A foot-worked parking brake presses a 22 mm bar into a tyre of 210 mm radius, and this lever carries the bar; its 12 mm pivot, the datum, lies level with the wheel's axis and 241 mm behind it. The bar and a 16 mm pedal bar each have a 12 mm spigot; a fixed 8 mm stop pin stands 21 mm from the pivot, 105 degrees below straight forward. Under the pivot screw's head a disc spring presses the lever onto a 24 mm acetal washer with about 670 N. The brake must stay on when the foot leaves, and clear the tyre by 3 mm when off. The tyre pushes back with about 500 N, centred 49 mm outboard of the lever, in mud and rain; 200 a year.

The lever locks by passing its centre, so no ratchet is needed. The bar sits 30 mm from the pivot. Pointing straight at the wheel it dents the tyre by 10 mm; 18 degrees further the dent is 8 mm, and on a standing wheel the tyre itself holds it there. Swung back 73 degrees, it clears the tread by 4 mm.

A wheel that wants to roll forward drags the bar up, against the stop; one that wants to roll backward drags it down, toward the centre. The tyre's push holds the lever with 500 N x 10.5 mm = 5.3 N m. The laden robot, 93 kg with its nose up on a 10 degree bank, pulls with 158 N at the ground, which is 165 N at the bar, and drags with 165 N x 39 mm = 6.4 N m, so the tyre alone falls 1.1 N m short. The disc spring's friction, about 0.15 x 670 N x (6 + 9) mm = 1.5 N m, makes that up, but with little to spare, and mud or rain can take a third of it away. Nose up, the lever is therefore not sure to stay on: on any slope the robot must be parked nose downhill, and a label by the pedal must say so.

A curved slot round the stop pin limits both ends, so one fixed pin does all the stopping. The pedal is 56 mm from the pivot, up and to the rear, where a foot can push it either way.

The overhung bar bends the plate with 500 N x 49 mm = 24.5 N m. Beside the pivot's hole and the slot about 26 mm of width remains, 6 mm thick, which gives roughly 157 MPa; 304 yields at a little over 200. It is one laser-cut outline, tumbled, with 12.2 mm holes into which both bars are welded.

CAD program (build123d, mm):

```python
"""Brake lever."""

import math
from build123d import *

BRAKE_ARM = 30
BRAKE_OFF = -55
BRAKE_ON = 73
PEDAL, BRAKE_STOP = (-39, 40), (21, -105)       # pedal from the pivot; radius and angle of the stop screw
BRAKE_T = 6


def polar(r, angle, about=(0, 0)):
    return about[0] + r * math.cos(math.radians(angle)), about[1] + r * math.sin(math.radians(angle))


def shape(points):
    """A flat outline through (x, y) or (x, y, corner radius)."""
    edges, corners = [], []
    for before, here, after in zip(points[-1:] + points, points, points[1:] + points[:1]):
        p = Vector(*here[:2])
        u, v = (Vector(*before[:2]) - p).normalized(), (Vector(*after[:2]) - p).normalized()
        r, half = sum(here[2:]), math.radians(u.get_angle(v)) / 2
        corners.append((p + u * r / math.tan(half), p + (u + v).normalized() * r * (1 / math.sin(half) - 1), p + v * r / math.tan(half)) if r else (p, p, p))
    for (a, mid, b), following in zip(corners, corners[1:] + corners[:1]):
        if (a - b).length > 1e-6:
            edges.append(Edge.make_three_point_arc(a, mid, b))
        if (b - following[0]).length > 1e-6:
            edges.append(Edge.make_line(b, following[0]))
    face = Face(Wire(edges))
    return face if face.normal_at().Z > 0 else -face


def plate(plane, outline, t, holes=(), windows=(), mode=Mode.ADD):
    """Sketches an outline with its holes (x, y, d) and windows, and extrudes it."""
    with BuildSketch(plane) as sketch:
        add(shape(outline) if isinstance(outline, list) else outline)
        for x, y, d in holes:
            with Locations((x, y)):
                Circle(d / 2, mode=Mode.SUBTRACT)
        for window in windows:
            add(shape(window) if isinstance(window, list) else window, mode=Mode.SUBTRACT)
    extrude(sketch.sketch, amount=t, dir=plane.z_dir, mode=mode)


def arc_slot(radius, start, sweep, width):
    with BuildSketch() as sketch:
        SlotArc(Edge.make_circle(radius, start_angle=start, end_angle=start + sweep), width)
    return sketch.sketch


def hull(*circles):
    """Outline round circles (x, y, r), given anticlockwise."""
    edges, normals = [], []
    for (x0, y0, r0), (x1, y1, r1) in zip(circles, circles[1:] + circles[:1]):
        normals.append(math.degrees(math.atan2(y1 - y0, x1 - x0) - math.acos((r0 - r1) / math.hypot(x1 - x0, y1 - y0))))
    for (x, y, r), following, before, after in zip(circles, circles[1:] + circles[:1], normals[-1:] + normals, normals):
        edges.append(Edge.make_three_point_arc(*(polar(r, before + (after - before) % 360 * k, (x, y)) for k in (0, 0.5, 1))))
        edges.append(Edge.make_line(polar(r, after, (x, y)), polar(following[2], after, following)))
    return Face(Wire(edges))


SHOE = polar(BRAKE_ARM, BRAKE_OFF)

hub = (-6, -5, 23.5)
with BuildPart() as p:
    plate(Plane.XY, hull((*SHOE, 11), hub, (*PEDAL, 13), hub), BRAKE_T, [(0, 0, 12.3), (*SHOE, 12.2), (*PEDAL, 12.2)], [arc_slot(BRAKE_STOP[0], BRAKE_STOP[1] - BRAKE_ON + 0.4, BRAKE_ON - 0.8, 8.3)])

result = p.part
```
